- This part carries a sensor magnet from the output of a hip drive back to a circuit board behind the gears, so that the board can read the leg's angle.
- Datum: the rear face of the output carrier round its central hole. The hole is 2.2 mm across and 3.9 mm long, with 5 mm free beyond it.
- From 0.4 to 25.3 mm behind the datum it passes through a hollow shaft of 3.4 mm bore, which turns 6.35 times as fast and must not touch it.
- The magnet is a ring, 6 mm outside, 2 mm bore and 2 mm thick. Its rear face belongs 28.9 mm behind the datum, and it must run true.
- The only load is the magnet's own weight; there is some grease.
- It must not disturb the magnet's field.
- 1,000 a year; it must come out for repair.

A magnet nearly 29 mm from its support has to run true, so everything that locates the rod is turned in one chucking: a 2.18 mm pilot for the 2.2 mm hole, the shoulder that sits on the carrier, and the shank. Beyond the pilot an M2 thread takes a nut, which draws the shoulder tight and can be undone. The thread ends 2.4 mm past the carrier, inside the free 5 mm.

The shank is 2.8 mm thick. That leaves 0.3 mm all round in the fast hollow shaft. It is slender, so it is turned stretch by stretch.

At the rear a 6 mm head, 1 mm thick, backs the magnet, and a 1.95 mm nose centres it for bonding. The head stays 0.6 mm clear of the hollow shaft's end. Stainless 303 turns freely, resists corrosion and is barely magnetic.

The model, in CadQuery:

```python
"""Encoder rod. Z is its axis and points forward, from the magnet to the nut; the datum, the carrier's rear face, is at Z = 39.6."""

import math
import cadquery as cq

CARRIER_RELIEF = 0.4
SPIGOT_HEIGHT = 3.5
FLANGE_Z = 40
SLIP = 0.02
SUN_BEARING = (5, 11, 5, 6.9)
SUN_BEARING_Z = (14.3, 34.2)
SENSE_MAGNET_D = 6
SENSE_MAGNET = 2
SENSE_NOSE_D = 1.95
ROD_Z, ROD_HEAD, ROD_D, ROD_HOLE_D, ROD_PILOT, ROD_TIP = 10.7, 1, 2.8, 2.2, 3, 2.4
SPIGOT_TOP = FLANGE_Z + SPIGOT_HEIGHT
SUN_SEAT_Z = SUN_BEARING_Z[1] + SUN_BEARING[2]


def chamfered(profile):
    """A turned profile (r, z); a third number breaks that corner."""
    points = []
    for before, corner, after in zip(profile[-1:] + profile, profile, profile[1:] + profile[:1]):
        if len(corner) == 2:
            points.append(corner)
            continue
        for other in (before, after):
            share = corner[2] / math.dist(corner[:2], other[:2])
            points.append(tuple(a + (b - a) * share for a, b in zip(corner[:2], other[:2])))
    return points


ROD_SHOULDER_Z, ROD_END_Z = SUN_SEAT_Z + CARRIER_RELIEF, SPIGOT_TOP + ROD_TIP


def rod_profile():
    """From the back: the magnet's nose and seat, the shank, a shoulder and a pilot for the carrier, and the nut's thread."""
    nose, head, shank, pilot = SENSE_NOSE_D / 2, SENSE_MAGNET_D / 2, ROD_D / 2, (ROD_HOLE_D - SLIP) / 2
    seat, pilot_end = ROD_Z + SENSE_MAGNET, ROD_SHOULDER_Z + ROD_PILOT
    return [(0, ROD_Z), (nose, ROD_Z, 0.2), (nose, seat), (head, seat, 0.1), (head, seat + ROD_HEAD), (shank, seat + ROD_HEAD), (shank, ROD_SHOULDER_Z),
            (pilot, ROD_SHOULDER_Z), (pilot, pilot_end - 0.2), (2 / 2, pilot_end), (2 / 2, ROD_END_Z, 0.3), (0, ROD_END_Z)]


profile = rod_profile()

result = cq.Workplane("XZ").polyline(chamfered(profile)).close().revolve(360, (0, 0, 0), (0, 1, 0))
```
